Datum: the roof pad, directly under the tilt axis; x to the robot's left, y rearward, z up, mm.
- Carries the nodding camera head of a classroom robot and the servo that tilts it.
- Roof pad: x −10.5 to 22, y −17.5 to 37.5, with M3 threads at (2, −8) and (2, 26).
- Tilt axis: along x at z 16.
- Head tongue: 10 thick, centred on x 0, radius 10.5. On its right a 7.94 journal reaches out to x −10.5.
- Servo: enters from the left, case 40.5 × 20 centred on y 10, z 16; flange seats at x 22, holes 48 × 10 for 3.5 tapping screws.
- At 25° up the tongue's heel must land at z 4.5, y 9 to 15, with up to 110 N if the servo stalls at 1.0 N·m. The hood's underside then passes about z 23 at y 37.
- Indoors, visible; 100 per year.

The servo and the journal must share one axis, so a single piece holds both. I print it in PA12 powder and ream the 8 mm bore in a jig, which leaves 0.06 mm of play on the journal.

The base is 4.5 mm thick. Its top is also the landing for the heel. Two countersunk M3 screws keep it clear for the tongue.

On the right stands a 5 mm cheek, rounded at 12 mm about the axis and 0.5 mm clear of the tongue. On the left, two posts 7 mm wide and 12.5 mm deep take the flange. A 13 mm screw through the 2.5 mm flange bites 10.5 mm into them.

The servo slides in on a ledge, between posts with 0.25 mm of room at each end and a 0.8 mm lead-in. At the rear, the cheek's top corner is rounded by 10 mm and the post's by 4 mm, and the post also slopes off inward. This clears the hood at the stop.

The model, in FreeCAD:

```python
"""Neck fork. Origin on the underside, below the tilt axis."""

import math

import FreeCAD as App
import Part
from FreeCAD import Vector

SERVO_L = 40.5
SERVO_W = 20
SERVO_SHAFT = 10.25
FLANGE_Z = 28
FLANGE_T = 2.5
FLANGE_PITCH = (48, 10)
SERVO_MID = SERVO_L / 2 - SERVO_SHAFT
HORN_FACE = 47.5
POST_W = 7
POST_T = 12.5
POST_GAP = 0.25
POST_LEAD_IN = 0.8
TILT_Z = 192
PAD_Z, FORK_BASE, FORK_H, CHEEK_T, CHEEK_R = 176, 4.5, 24.5, 5, 12
TONGUE_W = 10
TONGUE_PLAY = 0.5
FORK_SCREWS, POST_NOTCH = [(2, -8), (2, 26)], (7.5, 0.4, 3.5)
PIVOT_D = 8
POST_YS = [SERVO_MID + s * (SERVO_L / 2 + POST_GAP + POST_W / 2) for s in (-1, 1)]
FLANGE_HOLES = [(SERVO_MID + s * FLANGE_PITCH[0] / 2, t * FLANGE_PITCH[1] / 2) for s in (-1, 1) for t in (-1, 1)]
FORK_X0 = -TONGUE_W / 2 - TONGUE_PLAY - CHEEK_T
FORK_X1 = TONGUE_W / 2 + HORN_FACE - FLANGE_Z - FLANGE_T
FORK_Y0, FORK_Y1 = POST_YS[0] - POST_W / 2, POST_YS[1] + POST_W / 2


def top_edges(shape, z):
    """Edges along x at height z, from front to rear."""
    edges = [
        e for e in shape.Edges
        if abs(e.tangentAt(e.FirstParameter).x) > 0.99 and abs(e.CenterOfMass.z - z) < 0.01
    ]
    return sorted(edges, key=lambda e: e.CenterOfMass.y)


def countersunk_hole(point, direction, radius, sink_radius, depth):
    """Cutters for a hole with a 90 degree countersink at point."""
    return [
        Part.makeCylinder(radius, depth, point, direction),
        Part.makeCone(sink_radius, radius, sink_radius - radius, point, direction),
    ]


axis_z = TILT_Z - PAD_Z
base = Part.makeBox(FORK_X1 - FORK_X0, FORK_Y1 - FORK_Y0, FORK_BASE, Vector(FORK_X0, FORK_Y0, 0))

# Right cheek
cheek_top = FORK_H - 0.5
half = math.sqrt(CHEEK_R**2 - (cheek_top - axis_z) ** 2)
outline = Part.makePolygon([
    Vector(FORK_X0, half, cheek_top),
    Vector(FORK_X0, FORK_Y1, cheek_top),
    Vector(FORK_X0, FORK_Y1, 0),
    Vector(FORK_X0, FORK_Y0, 0),
    Vector(FORK_X0, FORK_Y0, cheek_top),
    Vector(FORK_X0, -half, cheek_top),
])
arc = Part.Arc(
    Vector(FORK_X0, -half, cheek_top),
    Vector(FORK_X0, 0, axis_z + CHEEK_R),
    Vector(FORK_X0, half, cheek_top),
).toShape()
cheek = Part.Face(Part.Wire(outline.Edges + [arc])).extrude(Vector(CHEEK_T, 0, 0))
cheek = cheek.makeFillet(2, top_edges(cheek, cheek_top)[:-1])
cheek = cheek.makeFillet(10, top_edges(cheek, cheek_top)[-1:])  # room for the hood's tail

# Posts for the flange of a standard servo, holes on 48 x 10
post_top = FORK_H + 0.5
front_post, rear_post = [
    Part.makeBox(POST_T, POST_W, post_top, Vector(FORK_X1 - POST_T, y - POST_W / 2, 0)) for y in POST_YS
]
front_post = front_post.makeFillet(1, top_edges(front_post, post_top))
rear_post = rear_post.makeFillet(1, top_edges(rear_post, post_top)[:1])
rear_post = rear_post.makeFillet(4, top_edges(rear_post, post_top)[-1:])  # room for the hood's tail

# The rear post slopes away under the hood's tail
corner = Vector(FORK_X1 - POST_T, POST_YS[1] - POST_W / 2, post_top)
slope = Part.makePolygon([corner, corner + Vector(0, 0, -1.6), corner + Vector(POST_T - 2, 0, 0), corner])
rear_post = rear_post.cut(Part.Face(slope).extrude(Vector(0, POST_W, 0)))

# Ledge that the servo's case slides in on, and the lead-in of ledge and posts
ledge = Part.makeBox(
    POST_T / 2, POST_YS[1] - POST_YS[0], axis_z - SERVO_W / 2, Vector(FORK_X1 - POST_T / 2, POST_YS[0], 0)
)
fork = base.multiFuse([cheek, front_post, rear_post, ledge]).removeSplitter()
sections = []
for depth, grown in ((0, POST_LEAD_IN), (POST_LEAD_IN, 0)):
    x = FORK_X1 - depth
    dy = SERVO_L / 2 + POST_GAP + grown
    dz = SERVO_W / 2 + grown
    sections.append(Part.makePolygon([
        Vector(x, SERVO_MID - dy, axis_z - dz),
        Vector(x, SERVO_MID + dy, axis_z - dz),
        Vector(x, SERVO_MID + dy, axis_z + dz),
        Vector(x, SERVO_MID - dy, axis_z + dz),
        Vector(x, SERVO_MID - dy, axis_z - dz),
    ]))
fork = fork.cut(Part.makeLoft(sections, True))

# Two shallow notches in the front post
for y, z in FLANGE_HOLES:
    if y < 0:
        notch = Part.makeBox(*POST_NOTCH, Vector(FORK_X1 - POST_T, FORK_Y0, axis_z + z - POST_NOTCH[2] / 2))
        fork = fork.cut(notch)
for y, z in FLANGE_HOLES:
    fork = fork.cut(Part.makeCylinder(1.4, POST_T, Vector(FORK_X1, y, axis_z + z), Vector(-1, 0, 0)))

# Bore for the pivot bush
cutters = countersunk_hole(
    Vector(FORK_X0, 0, axis_z), Vector(1, 0, 0), PIVOT_D / 2, PIVOT_D / 2 + 0.4, CHEEK_T + 0.1
)
for x, y in FORK_SCREWS:
    cutters += countersunk_hole(Vector(x, y, FORK_BASE), Vector(0, 0, -1), 1.7, 3.36, FORK_BASE)
for cutter in cutters:
    fork = fork.cut(cutter)

result = fork.removeSplitter()
Part.show(result)
```
